- A removable cover for the operator's side of a glass loading table, where people stand and lean over.
- Datum: left seam x 0, outer face y 0 (inward positive), floor z 0. The right seam is at x 830. The left neighbour follows this one's profile, and the right one does so up to z 945. Above that stands a post's cover, with its side at x 830, from y 0 to 164.
- Ribs behind both seams have M6 threads at z 320, 610 and 900. Each screw, with a 20 mm head, must hold both panels.
- The sill's face is at y 92, with an M6 thread at x 810, z 105.
- Above, a beam (y 30 to 90) and a roller rail (y 209 to 245) have their tops at z 1,018. Roller ends begin at y 245, with their tops at z 1,010.
- A roller bracket is screwed down through the cover with M8, at x 806, y 60.
- Feet need toe room.
- 20 a year.

One folded sheet can close front, plinth and top. I use 2 mm DC01, laser-cut, folded and rolled, then powder-coated; at 20 a year nothing pays for a press tool.

The plinth stands 90 back for the toes, and a wide bend of 118 inside radius brings the sheet out to the face. At the top a chamfer, 25 in and 52 up, takes off the edge that people lean on. The top flange lies on beam and rail at 1,018 and runs to y 258. There it covers the roller ends by 13 and clears them by 8.

The panel stops 1.5 short of each seam. Under each screw head one panel has an ear with a 6.6 hole, and its neighbour a notch of 14. They alternate with height, so three screws hold both edges. The bracket's 9 mm hole sits over the beam, which takes the clamping force.

The part in build123d (millimetres):

```python
"""Third table panel."""

import math
from build123d import *

HALF_WIDTH = 1080
CLEAR = {4: 4.5, 6: 6.6, 8: 9, 10: 11, 12: 13}  # clearance holes by thread
SHEET = 2
SEAM = 3  # gap between two panels
PLINTH = 90
SKIRT = [(PLINTH, 78), (PLINTH, 154, 2), (0, 187, 118)]
TABLE_TOP = 1020
CHAMFERED = SKIRT + [(0, 968, 2), (25, TABLE_TOP, 2)]
END_SEAMS_Y = (-822, 848)
NEAR_CORNER_WIDTH = HALF_WIDTH + END_SEAMS_Y[0]
TABLE_SECTION = CHAMFERED + [(NEAR_CORNER_WIDTH, TABLE_TOP)]
ENTRY_POST_X = (2460, 2625)
EXIT_POST_X = (11945, 12540)
PANEL_PITCH = 1325
HOOD_SEAMS_X = [ENTRY_POST_X[1] + k * PANEL_PITCH for k in range(5)]
LOADING_SEAMS_X = (780, 1630)
UNLOADING_SEAMS_X = (13745, 14950)
FLAP_SIDE_SCREWS_X = (7980, 11965)
BASE_SCREWS_Z = (320, 610, 900)  # one wide head on the seam holds both panels
EAR_D = 13
PLINTH_SCREW_Z = 105
PLINTH_SCREWS_X = [x - 20 for x in (*LOADING_SEAMS_X, ENTRY_POST_X[0], *HOOD_SEAMS_X[1:4], EXIT_POST_X[1], UNLOADING_SEAMS_X[0])]
SIDE_ROLLER_AT = (-1020, 1048)
SIDE_LONG = 828
SIDE_SHORT = 640
LOADING_BRACKETS_X = [140 + x for x in (0, SIDE_LONG, SIDE_LONG + SIDE_SHORT, 2 * SIDE_LONG + SIDE_SHORT)]
UNLOADING_BRACKETS_X = [13340 + x for x in (0, SIDE_LONG, SIDE_LONG + SIDE_SHORT, SIDE_LONG + 2 * SIDE_SHORT)]
X, Y, Z = Vector(1, 0, 0), Vector(0, 1, 0), Vector(0, 0, 1)
ON_BASE = (Align.CENTER, Align.CENTER, Align.MIN)


def corner_arc(before, corner, after):
    """Start, middle and end of the arc at a corner (u, v, radius); a sharp corner gives its point three times."""
    point, radius = Vector(corner[:2]), corner[2] if len(corner) > 2 else 0
    if not radius:
        return point, point, point
    back, on = (Vector(before[:2]) - point).normalized(), (Vector(after[:2]) - point).normalized()
    half = math.acos(back.dot(on)) / 2
    reach = radius / math.tan(half)
    return point + back * reach, point + (back + on).normalized() * (radius / math.sin(half) - radius), point + on * reach


def outline(corners, plane=Plane.XY):
    """A closed sketch through corners (u, v) or (u, v, radius)."""
    arcs = [corner_arc(corners[k - 1], c, corners[(k + 1) % len(corners)]) for k, c in enumerate(corners)]
    with BuildSketch(plane) as sketch:
        with BuildLine():
            for arc, following in zip(arcs, arcs[1:] + arcs[:1]):
                if arc[0] != arc[2]:
                    ThreePointArc(*arc)
                Line(arc[2], following[0])
        make_face()
    return sketch.sketch


def sheet_faces(path, thickness):
    """Both faces of a folded sheet. The metal lies to the right of the path, whose radii are inside radii."""
    ways = [(Vector(b[:2]) - Vector(a[:2])).normalized() for a, b in zip(path, path[1:])]
    face, back = [], []
    for corner, come, go in zip(path, ways[:1] + ways, ways + ways[-1:]):
        inner = Vector(corner[:2]) + (come + go).cross(Z) * (thickness / (1 + come.dot(go)))
        radii = (corner[2], corner[2] + thickness) if len(corner) > 2 else (0, 0)
        turns_right = come.cross(go).Z < 0
        face.append((*corner[:2], radii[turns_right]))
        back.append((inner.X, inner.Y, radii[not turns_right]))
    return face, back


def folded(path, thickness, plane):
    """The section of a folded sheet, as a sketch."""
    face, back = sheet_faces(path, thickness)
    return outline(face + back[::-1], plane)


def fold_along_x(path, thickness, x):
    extrude(folded(path, thickness, Plane.YZ.offset(x[0])), amount=x[1] - x[0], dir=X)


def boss(d, points, way, length, mode=Mode.ADD):
    if points:
        with Locations(*[Plane(point, z_dir=way).location for point in points]):
            Cylinder(d / 2, length, align=ON_BASE, mode=mode)


def drill(d, points, way, depth):
    boss(d, points, way, depth, Mode.SUBTRACT)


def seam_edge(x, heights, right):
    """Under each screw head one panel has an ear with the hole and its neighbour a notch, in turn."""
    ears, notches = (heights[::2], heights[1::2]) if right else (heights[1::2], heights[::2])
    boss(EAR_D, [(x, 0, z) for z in ears], Y, SHEET)
    drill(CLEAR[6], [(x, 0, z) for z in ears], Y, SHEET)
    drill(EAR_D + 1, [(x, 0, z) for z in notches], Y, SHEET)


def section_stations(section):
    """Points along a section's outer face, each with the way into the metal: the ends of the flats, and at most every 10 degrees of a wide bend or 45 of a tight one."""
    face = sheet_faces(section, SHEET)[0]
    ways = [(Vector(b[:2]) - Vector(a[:2])).normalized() for a, b in zip(face, face[1:])]
    stations = [(Vector(face[0][:2]) - ways[0], ways[0].cross(Z))]
    for k, (come, go) in enumerate(zip(ways, ways[1:]), 1):
        angle = math.degrees(math.atan2(come.cross(go).Z, come.dot(go)))
        radius = math.copysign(face[k][2], -angle)
        centre = corner_arc(*face[k - 1:k + 2])[0] + come.cross(Z) * radius
        steps = math.ceil(abs(angle) / (10 if abs(radius) > 10 else 45))
        for step in range(steps + 1):
            inward = come.cross(Z).rotate(Axis.Z, angle * step / steps)
            stations.append((centre - inward * radius, inward))
    return stations + [(Vector(face[-1][:2]) + ways[-1], ways[-1].cross(Z))]


def mitre_edge(x, section, reach, right):
    """A corner, cut square to the sheet so that the inner faces meet; it runs straight across beyond reach."""
    way, frames, stations = -1 if right else 1, [], section_stations(section)
    if reach < section[-1][0]:
        stations.insert(next(k for k, (point, _) in enumerate(stations) if point.X > reach), (Vector(reach, max(z for _, z, *_ in section)), -Y))
    for point, inward in stations:
        cut = x + way * (min((point + inward * SHEET).X, reach) + 0.05)
        outer, inner = point - inward * 1.2, point + inward * (SHEET + 1.2)
        frames.append(Wire.make_polygon([(x - way * 5, outer.X, outer.Y), (cut, outer.X, outer.Y), (cut, inner.X, inner.Y), (x - way * 5, inner.X, inner.Y)]))
    add(Solid.make_loft(frames, ruled=True), mode=Mode.SUBTRACT)


def panel_sheet(section, length, screws, left="seam", right="seam"):
    """Each end is a "seam", "plain", or a mitre given by its reach."""
    fold_along_x(section, SHEET, (SEAM / 2, length - SEAM / 2))
    for x, end in ((0, left), (length, right)):
        if end == "seam":
            seam_edge(x, screws, x > 0)
        elif end != "plain":
            mitre_edge(x, section, end, x > 0)


section = TABLE_SECTION
start = LOADING_SEAMS_X[1]
end = ENTRY_POST_X[0]
left = "seam"
right = "seam"

with BuildPart() as piece:
    panel_sheet(section, end - start, BASE_SCREWS_Z, left, right)
    drill(CLEAR[6], [(x - start, PLINTH, PLINTH_SCREW_Z) for x in PLINTH_SCREWS_X if start < x < end], Y, SHEET)
    drill(CLEAR[6], [(x - start, 0, z) for x in FLAP_SIDE_SCREWS_X if start < x < end for z in BASE_SCREWS_Z], Y, SHEET)
    brackets = [x - start for x in LOADING_BRACKETS_X + UNLOADING_BRACKETS_X if start < x < end]
    drill(CLEAR[8], [(x, HALF_WIDTH + SIDE_ROLLER_AT[0], TABLE_TOP) for x in brackets], -Z, SHEET)

result = piece.part
```
